Six air cylinders that draw and dispense liquid through six pipette tips, in one body under a moving plate. Staff take it off downward and out through a door to renew the O-rings. 1,000 a year.

Datum: the plate's flat underside, middle of the piston line.

- Pistons: six, 5 mm across, 20 mm pitch. Their ends reach 31.5 mm below the plate at zero, 1 mm deeper at the lower stop, and rise 26 mm.
- O-rings: 4.8 x 1.5 mm, one per piston, right under the plate.
- Tip seals: silicone thimbles, 10 mm outside, pushed in from below in line with the pistons; their lips end 43 mm below the plate.
- Plate: M4 threads at x −40, 0 and 40; 3 mm dowels at x ±20 standing 6 mm out.
- A motor stands 12.85 mm behind the piston line.
- Air only, at about 37 °C; no channel may leak into another.

The O-rings do the sealing, so the cylinders needn't guide the pistons. Bores of 5.2 mm leave 0.1 mm all round, and at 33 mm deep they clear the lowest piston end by 0.5 mm.

Acetal machines cleanly and can be reamed. One block of 120 x 24 x 38 mm, milled from both sides, keeps all six channels on one pitch. Its 24 mm depth leaves 0.85 mm to the motor.

Each O-ring sits in an open pocket 7.4 mm across and 2 mm deep, which the plate closes. The radial room is (7.4 − 5) / 2 = 1.2 mm, so a 1.5 mm cord is squeezed by 20 %. With the body off, the rings simply lift out.

Below each bore a 1.5 mm port leads to a seat 9 mm across and 3 mm deep, which grips the 10 mm thimble. Three 4.5 mm screw holes run right through between the channels, so the screws are reached from below. Two dowel holes, 3.05 mm and 8 mm deep, line the body up with the pistons.

CAD program (build123d, mm):

```python
"""Pump body. Six air cylinders. It is screwed on from below, so that it comes off through the door for new O-rings. Origin: the middle of its top."""

from build123d import *

DOWN = (0, 0, -1)
HANGING = (Align.CENTER, Align.CENTER, Align.MAX)


def facing(way, points):
    """Places whose z points out of the work, for holes and for what goes into them."""
    return [Plane(point, z_dir=way).location for point in points]


def on(place, points, z=0):
    """Points in the plane of a place, as places."""
    place = place.location if isinstance(place, Plane) else place
    return [place * Pos(x, y, z) for x, y in points]


CLEAR = {2.5: 2.9, 3: 3.4, 4: 4.5, 5: 5.5, 6: 6.6}
LEAD_IN = 0.5
SLIP = 0.05
SMALL_PIN_D = 3
CHANNEL_PITCH, CHANNELS = 20, 6
CHANNEL_X = [(k - (CHANNELS - 1) / 2) * CHANNEL_PITCH for k in range(CHANNELS)]
PUMP_BODY, PUMP_SCREW_X, PUMP_PIN_X = (120, 24, 38), (-40, 0, 40), (-20, 20)
PUMP_BORE = 5.2
PUMP_BORE_DEPTH = 33
PUMP_PORT = 1.5
O_RING_POCKET = (7.4, 2)
SEAL_D = 9
SEAL_POCKET = 3


def bore(spots, d, depth):
    with Locations(*spots):
        Cylinder(d / 2, depth, align=HANGING, mode=Mode.SUBTRACT)


def seat(spots, d, depth):
    """A bore with a lead-in, for what is pressed or slid into it."""
    bore(spots, d, depth)
    with Locations(*spots):
        Cone(d / 2, d / 2 + LEAD_IN, LEAD_IN, align=HANGING, mode=Mode.SUBTRACT)


bores, height = on(Plane.XY, [(x, 0) for x in CHANNEL_X]), PUMP_BODY[2]
with BuildPart() as body:
    Box(*PUMP_BODY, align=HANGING)
    seat(bores, *O_RING_POCKET)
    bore(bores, PUMP_BORE, PUMP_BORE_DEPTH)
    bore(bores, PUMP_PORT, height)
    seat(facing(DOWN, [(x, 0, -height) for x in CHANNEL_X]), SEAL_D, SEAL_POCKET)
    bore(on(Plane.XY, [(x, 0) for x in PUMP_SCREW_X]), CLEAR[4], height)
    seat(on(Plane.XY, [(x, 0) for x in PUMP_PIN_X]), SMALL_PIN_D + SLIP, 8)

result = body.part
```
